Closing the terminal case behind a drone's frame, this piece lets the battery's socket through and anchors the battery's lock; it sits among 300 A conductors, in rain, and 2,000 are built a year. From the middle of the case's front edge, y rearward and z up from the piece's underside, the case is 164 x 52 mm and takes 2.9 mm thread-forming screws at (±77, 5), (±77, 47), (0, 5) and (±26, 56), over a 3 mm foam sheet to be squeezed to 2; the socket's body, 30 x 22 mm, rises at (0, 35), and the lock screws into an 8 mm long M5 insert for a 6 mm hole at (44, 24), where it may be pulled up with 110 N. The battery's head passes at z 11 and its lock tongue at z 4.5, while terminal screws reach up to z -22.8.

Live terminals call for a flame-retardant plastic, so the lid is moulded in glass-filled nylon of V0 grade, 2.5 mm thick.

Each of the seven screws passes through a collar that stands 2 mm below the underside. The collars meet the case before the foam is crushed, so the squeeze is always 3 to 2 mm and the screws clamp plastic on plastic.

The socket's opening has 0.3 mm of room a side at its top, and 0.24 mm at the underside, where the draft has narrowed it. A collar 3 mm high surrounds it and keeps standing water from running in; its top at z 5.5 stays well under the battery's head.

The lock's insert needs more depth than the plate has. A boss 11.6 mm across hangs down to z -9.5, clear of the terminal screws, and its closed floor of 2.5 mm keeps water from leaking past the thread. The 110 N pull on the insert is to be proved by test.

The rear edge runs out in one broad tab for the two rear screws, which lie outside the case's wall. The mould parts at the underside and needs no slides.

CAD program (CadQuery, mm):

```python
"""Power lid. Stops round its screws set the gasket's squeeze, and a collar keeps standing water from the socket."""

from math import radians, tan
import cadquery as cq

BOTH = (-1, 1)
DRAFT = 1
EASE = 0.8
POWER_CASE = (164, 52, 54)
POWER_LID_T = 2.5
POWER_FOAM = (3, 2)
POWER_CORNERS, POWER_FRONT_SCREW, POWER_LUGS = [(77 * i, 26 + 21 * j) for i in BOTH for j in BOTH], (0, 5), [(26 * i, 56) for i in BOTH]
BAR_Y = 35
SOCKET = (30, 22)
BATTERY_LOCK = (44, 24)


def oblong(w, h, r):
    return cq.Sketch().rect(w, h).vertices().fillet(r)


def mirrored(half):
    """The corners of an outline that is symmetric about x = 0."""
    return [*half, *((-x, y) for x, y in reversed(half))]


def cones(d, start, end, draft, points):
    """Round bosses or core pins: d across at their start, narrowing downward to their end."""
    height = start - end
    pin = cq.Solid.makeCone(d / 2, d / 2 - height * tan(radians(draft)), height, cq.Vector(0, 0, start), cq.Vector(0, 0, -1))
    return cq.Workplane("XY").pushPoints(points).eachpoint(lambda loc: pin.moved(loc))


POWER_LID_SCREWS = [*POWER_CORNERS, POWER_FRONT_SCREW, *POWER_LUGS]
INSERT_D = 6
POWER_LID_BOSS = 7
SOCKET_COLLAR = 3
LID_STOP_D = 5.4
POWER_LID_EDGE = mirrored([(POWER_CASE[0] / 2, 0), (POWER_CASE[0] / 2, POWER_CASE[1]), (POWER_LUGS[1][0] + 14, POWER_CASE[1]), (POWER_LUGS[1][0] + 5, POWER_LUGS[1][1] + 6)])

lid_outline = (
    cq.Sketch()
    .polygon([*POWER_LID_EDGE, POWER_LID_EDGE[0]])
    .vertices("not (<X or >X)")
    .fillet(5)
    .reset()
    .vertices("<X or >X")
    .fillet(3)
    .reset()
)
collar = (
    cq.Workplane("XY", origin=(0, BAR_Y, POWER_LID_T))
    .placeSketch(oblong(SOCKET[0] + 5, SOCKET[1] + 5, 4))
    .extrude(SOCKET_COLLAR, taper=2)
)
socket_opening = (
    cq.Workplane("XY", origin=(0, BAR_Y, POWER_LID_T + SOCKET_COLLAR))
    .workplane(invert=True)
    .placeSketch(oblong(SOCKET[0] + 0.6, SOCKET[1] + 0.6, 2))
    .extrude(POWER_LID_T + SOCKET_COLLAR, taper=0.6)
)

# The sharp hollow edges, round the feet of the collar and the boss
collar_foot = cq.selectors.BoxSelector(
    (-SOCKET[0] / 2 - 5, BAR_Y - SOCKET[1] / 2 - 5, POWER_LID_T - 0.5),
    (SOCKET[0] / 2 + 5, BAR_Y + SOCKET[1] / 2 + 5, POWER_LID_T + 0.5),
)
boss_foot = cq.selectors.BoxSelector(
    (BATTERY_LOCK[0] - 1, BATTERY_LOCK[1] - 1, -0.5),
    (BATTERY_LOCK[0] + 1, BATTERY_LOCK[1] + 1, 0.5),
)

result = (
    cq.Workplane("XY")
    .placeSketch(lid_outline)
    .extrude(POWER_LID_T, taper=DRAFT)
    .union(collar)
    .union(cones(11.6, 0, -POWER_LID_BOSS - 2.5, DRAFT, [BATTERY_LOCK]))
    .edges(collar_foot + boss_foot)
    .fillet(EASE)
    .cut(socket_opening)
    .cut(cones(INSERT_D, POWER_LID_T, -POWER_LID_BOSS, 0.5, [BATTERY_LOCK]))
    .union(cones(LID_STOP_D, 0, -POWER_FOAM[1], DRAFT, POWER_LID_SCREWS))
    .cut(cones(3.3, POWER_LID_T, -POWER_FOAM[1], 0.5, POWER_LID_SCREWS))
)
```
